Inside the left wing, an aileron servo needs a housing that also steadies the aileron's middle hinge.

Zero is on the wing's flat underside, below the servo's output axis: x forward, y outboard, z up into the wing. The servo, taped to a hatch, fills x −7 to 23, y −32 to −2, z 1 to 11. Its 12 mm arm swings about y 0 and points down. The hatch is 1 mm thick, flush, x −15 to 36, y −35 to 10, with 2.2 x 6.5 tapping screws at (−11, −30) and (31, 5). A connector 4 x 14 x 10 sits beside the servo at x 30, y −32 to −18; its plug stands out to y −13, and the servo's lead comes to it from the servo's front face at y −6.5, z 6. The skin is 0.8 mm thick. The rear spar's front face is at x −19.5; a hinge lug 2 thick and 5 high comes through it at y 0, z 7.4, as far as x −11. The wing is 17 mm high there.

At stall the servo gives 0.7 N m. Full sun; 60 a year.

At stall the pushrod pulls with 0.7/0.012 = 58 N, and the middle hinge feels about the same. Holding servo and hinge lug in one piece keeps that force out of the thin skin.

The shape is a box with ledges, bosses and a slot, in small numbers and behind a sunlit skin, so it is printed in ASA, lying on its back.

Walls at least 1.2 mm thick stand 0.15 mm off the servo and take its push; the tape then only holds it up. A 1.2 mm ledge supports the hatch's edge and is bonded to the skin. Two bosses have 1.7 mm pilot holes for the tapping screws. At the rear, a block 6 mm wide has a slot of 2.15 x 5.15 mm, 8.6 mm deep, into which the lug is glued. The top is at 12.3 mm, well under the upper skin. Openings leave room for the arm, the lead and the connector.

The model, in build123d:

```python
"""Port servo bay. A block at its rear takes the hinge lug."""

import math
from build123d import *

GLUE = 0.05
PILOT = {2.2: 1.7, 2.9: 2.3}
SKIN_T = 0.8
RIBS = (135, 245, 375, 520, 981)
AILERON_HINGE = (-115, 7.4)
REAR_SPAR = (-105.5, -102.5)
AILERON_MID = (RIBS[-2] + RIBS[-1]) / 2
HORN_T = 2
HORN_SLOT = 2.15
LUG_W = 5
LUG_L = 21
SERVO_BOX = ((-7, 23), (-32, -2), 10)
SERVO_AXIS = 6
HATCH, HATCH_T, HATCH_SCREWS = ((-15, 36), (-35, 10)), 1, ((-11, -30), (31, 5))
PUSHROD_L = 32
SERVO_SOCKET = (4, 14, 10)
SERVO_SOCKET_X = 30
SERVO_LEAD_Y = -6.5
UP = (Align.CENTER, Align.CENTER, Align.MIN)
CUT = Mode.SUBTRACT


def outline(corners):
    """A face through corners (x, y) or (x, y, radius)."""
    ends = []
    for before, corner, after in zip([corners[-1], *corners], corners, [*corners[1:], corners[0]]):
        here = Vector(*corner[:2])
        back, on = (Vector(*before[:2]) - here).normalized(), (Vector(*after[:2]) - here).normalized()
        half, radius = math.radians(back.get_angle(on)) / 2, corner[2] if len(corner) > 2 else 0
        reach = radius / math.tan(half)
        ends.append((here + back * reach, here + (back + on).normalized() * (radius / math.sin(half) - radius), here + on * reach, radius))
    edges = []
    for (start, middle, end, radius), following in zip(ends, [*ends[1:], ends[0]]):
        edges += [Edge.make_three_point_arc(start, middle, end)] if radius else []
        edges.append(Edge.make_line(end, following[0]))
    face = Face(Wire(edges))
    return face if face.normal_at().Z > 0 else -face


def span_box(x, y, z):
    return Solid.make_box(x[1] - x[0], y[1] - y[0], z[1] - z[0], Plane((x[0], y[0], z[0])))


WING_BAY = Pos(AILERON_HINGE[0] + PUSHROD_L, AILERON_MID, 0)


def hatch_plan(gap=0.0):
    (x0, x1), (y0, y1) = HATCH
    return outline([(x0 - gap, y0 - gap, 4 + gap), (x1 + gap, y0 - gap, 4 + gap), (x1 + gap, y1 + gap, 4 + gap), (x0 - gap, y1 + gap, 4 + gap)])


def servo_nest(base=SKIN_T + GLUE):
    """The ledge under a hatch, the walls round the servo and two screw bosses; z = 0 is the outside."""
    (x0, x1), (y0, y1), high = SERVO_BOX
    with BuildPart(mode=Mode.PRIVATE) as part:
        extrude(Pos(0, 0, base) * hatch_plan(3), amount=HATCH_T + 1.2 - base)
        add(span_box((x0 - 2.4, x1 + 1.4), (y0 - 1.4, 3.4), (HATCH_T, HATCH_T + high + 1.3)))
        with Locations(*((x, y, HATCH_T) for x, y in HATCH_SCREWS)):
            Cylinder(2.8, 7, align=UP)
    return part.part


def servo_room():
    (x0, x1), (y0, y1), high = SERVO_BOX
    with BuildPart(mode=Mode.PRIVATE) as part:
        extrude(Pos(0, 0, -3) * hatch_plan(0.3), amount=3 + HATCH_T)
        add(span_box((x0 - 0.15, x1 + 0.15), (y0 - 0.15, y1 + 0.15), (0, HATCH_T + high + 0.1)))
        add(span_box((x0 - 1, 8), (y1, 2), (0, HATCH_T + high + 0.1)))
        add(span_box((x1, SERVO_SOCKET_X), (SERVO_LEAD_Y - 2.5, SERVO_LEAD_Y + 2.5), (0, SERVO_AXIS + 2.5)))  # way for the lead
        add(span_box((SERVO_SOCKET_X - SERVO_SOCKET[0], SERVO_SOCKET_X + SERVO_SOCKET[0] / 2 + 1), (y0 - 0.15, y1), (0, HATCH_T + high + 0.3)))
        with Locations(*HATCH_SCREWS):
            Cylinder(PILOT[2.2] / 2, 7.2, align=UP)
    return part.part


spar, half, lug_z = REAR_SPAR[1] + 0.1 - WING_BAY.position.X, (LUG_W + HORN_SLOT - HORN_T) / 2, AILERON_HINGE[1]
with BuildPart() as part:
    add(servo_nest())
    add(span_box((spar, SERVO_BOX[0][0] - 2), (-3, 3), (SKIN_T + GLUE, HATCH_T + SERVO_BOX[2] + 1.3)))
    add(span_box((spar, LUG_L - PUSHROD_L + 0.2), (-HORN_SLOT / 2, HORN_SLOT / 2), (lug_z - half, lug_z + half)), mode=CUT)
    add(servo_room(), mode=CUT)

result = part.part
```
